Behind a panic bar's push pad the rail is empty, and this strip closes it and hides the door screws.

- The rail is 45 mm wide inside. Its floor is 5 mm off the door, and its two lips leave a 39 mm opening with their lower edges at 30 mm.
- Along the bar, measured from the latch head's front, the space runs from 576.5 mm, where a carrier's walls end, to an end cap at 998.5 mm.
- At the cap an end bracket stands inside the rail, 32 mm wide and up to 27 mm off the door.
- It is pushed in and drawn out by hand from the cap's end, whenever the door screws have to be reached.
- No rattle when the door slams.
- The fitter saws it to length with the rail.
- It is seen, touched and wiped daily.
- 30,000 a year.

Nothing may be fixed at a certain place along a strip that gets sawn, so the section itself has to hold it. I make it an inverted channel in 1 mm 304 stainless. Its face sits 0.2 mm under the lips, which keep it in, and its legs reach down to 1 mm above the rail's floor, so it can't be pushed in far.

The legs splay from 43 mm at the face to 45 mm at the toes, where they touch the rail's walls. They are bent about one degree wider than they sit, so they press outward and stop the rattle. How hard it slides depends on that degree, which has to be set on first samples. By sum, one degree presses each leg on its wall with about 180 N, so at a friction of 0.3 the strip drags with some 110 N, and half a degree either way makes that 55 to 165 N.

A plain strip can't be pulled out by hand against that: it lies under the lips and ends flush with the rail, with nothing to grip. So it has a 6 mm hole in the middle of its face, 60 mm from the cap's end, where a screwdriver draws it out the first 40 mm and the hand does the rest. The screwdriver then stands 20 mm from the rail's end, clear of the end bracket's jaw, which reaches 13 mm in. The fitter then saws the other end and turns that one to the pad.

It is 421.8 mm long, 0.2 mm less than its space, and clears the end bracket all round. Sheared from slit coil, holed with a plain round punch and bent on the brake, it needs no die of its own length. Brushing matches it to the rail. The end beside the pad lies open to the hand, and by the other end the hand draws the strip out. So all edges are broken by 0.3 mm while the blank is flat, the hole's too, and those of the sawn end again by the fitter.

CAD program (CadQuery, mm):

```python
"""Filler. Its legs are splayed, and spring against the rail's walls.
x = 0 is its end beside the pad, 576.7 mm from the latch head's front; z = 0 is the door's face."""

import math

import cadquery as cq

LENGTH = 1000
RAIL_W = 47
RAIL_Z = 4
RAIL_T = 1
LIP_Z = 30
FILLER_X, FILLER_W, FILLER_TOP = 576.5, 43, LIP_Z - 0.2
CAP_T = 1.5
RAIL_END = LENGTH - CAP_T
FLOOR = RAIL_Z + RAIL_T
FILLER_L = RAIL_END - FILLER_X - 0.2
PULL_D, PULL_AT = 6, 60  # hole for a screwdriver that draws the strip out; from the cap's end
EDGE_BREAK = 0.3


def both_sides(*half):
    """Corners of an outline that is symmetric about the y axis."""
    return [*half, *[(-c[0], *c[1:]) for c in reversed(half)]]


top, shoulder, toe = FILLER_TOP - RAIL_T / 2, (FILLER_W - RAIL_T) / 2, RAIL_W / 2 - 1.5 * RAIL_T
splay = math.atan2(toe - shoulder, top - (FLOOR + RAIL_T))


def skin(d):
    """Corners of the sheet's face at a distance d outside its middle line."""
    return both_sides(
        (toe + d * math.cos(splay), FLOOR + RAIL_T + d * math.sin(splay)),
        (shoulder + d * (1 - math.sin(splay)) / math.cos(splay), top + d),
    )


result = (
    cq.Workplane("YZ")
    .polyline([*skin(RAIL_T / 2), *reversed(skin(-RAIL_T / 2))])
    .close()
    .extrude(FILLER_L)
    # the hole, while its edges are the only round ones
    .faces(">Z").workplane().pushPoints([(FILLER_L - PULL_AT, 0)]).hole(PULL_D)
    .edges("%CIRCLE").chamfer(EDGE_BREAK)
    # inside of the bends, then outside
    .edges("|X").edges(">>Z[-2]").fillet(RAIL_T)
    .edges("|X").edges(">>Z").fillet(2 * RAIL_T)
    # edges of the ends and toes
    .faces("|X or <Z").edges().chamfer(EDGE_BREAK)
)
```
